This piece joins a filler's hopper to its dosing valve. Thick product, up to honey, must run down through it and nothing may lodge.

Heights are above the valve's axis. The valve body ends in a weld stub at 32, 38 mm outside and 34 inside. The hopper's outlet is an ISO 2852 clamp ferrule, flange 64, bore 48. The joint's middle is at 65, with a gasket 2 mm thick when clamped. A hinged clamp closes round both flanges by hand. It reaches 8 mm either side of the joint's middle and in to a diameter of 56.

The full hopper weighs about 460 N, and someone may push its rim, at 513, sideways with 100 N. The parts are washed at 75 °C. One per machine, 300 machines a year.

It carries food and is welded to the valve, so it is 316, turned from bar and polished after welding. The length is fixed: from 32 to 64, or 32 mm.

The top is the standard 64 flange with its 20° back and gasket groove. Inside, the bore has to shrink from 48 to 34. A step would hold product, so a funnel 16 mm deep does it, about 24° from the axis.

Outside, the neck stays 51 mm for the first 12 mm, inside the clamp's 56, then tapers to 38. The last 12 mm is a plain tube with a 2 mm wall, the same as the stub, so the butt weld can go right through and leave no crevice.

That weld is the weakest place. A 100 N push at the rim acts 481 mm above it: 48 N m over 1935 mm³ is 25 MPa. The hopper's weight adds 2 MPa.

CAD program (CadQuery, mm):

```python
"""Inlet ferrule. The flange's face lies on z = 0, 64 mm above the valve's axis, and the neck points to -z.
AXIS_Z and HOPPER_JOINT_Z are heights over the floor."""

from math import radians, tan
import cadquery as cq

AXIS_Z = 965
PORT_SEAT = 32
NECK_D = 38
NECK_WALL = 2
NECK_BORE, FUNNEL_DEPTH = NECK_D - 2 * NECK_WALL, 16
HOPPER_JOINT_Z = 1030
HOPPER_FLANGE = 64
FLANGE_EDGE = 2.85
FLANGE_SLOPE = tan(radians(20))
GASKET_T = 2
BEAD_INSET, BEAD_R, BEAD_DEPTH = 7, 1, 0.8  # the gasket's groove, on the flange's diameter less the inset
HOPPER_NECK_D = 51
HOPPER_BORE = 48


def turn(*corners):
    """Revolves an outline of (diameter, z) corners about z."""
    return (
        cq.Workplane("XZ")
        .polyline([(d / 2, z) for d, z in corners])
        .close()
        .revolve(360, (0, 0, 0), (0, 1, 0))
    )


def gasket_bead(flange, z):
    return (
        cq.Workplane("XZ")
        .moveTo((flange - BEAD_INSET) / 2, z)
        .circle(BEAD_R)
        .revolve(360, (0, 0, 0), (0, 1, 0))
    )


length = HOPPER_JOINT_Z - GASKET_T / 2 - AXIS_Z - PORT_SEAT
piece = turn(
    (HOPPER_BORE, 0),
    (HOPPER_FLANGE, 0),
    (HOPPER_FLANGE, -FLANGE_EDGE),
    (HOPPER_NECK_D, -FLANGE_EDGE - FLANGE_SLOPE * (HOPPER_FLANGE - HOPPER_NECK_D) / 2),
    (HOPPER_NECK_D, -12),
    (NECK_D, -20),
    (NECK_D, -length),
    (NECK_BORE, -length),
    (NECK_BORE, -FUNNEL_DEPTH),
)

result = piece.cut(gasket_bead(HOPPER_FLANGE, BEAD_R - BEAD_DEPTH))
```
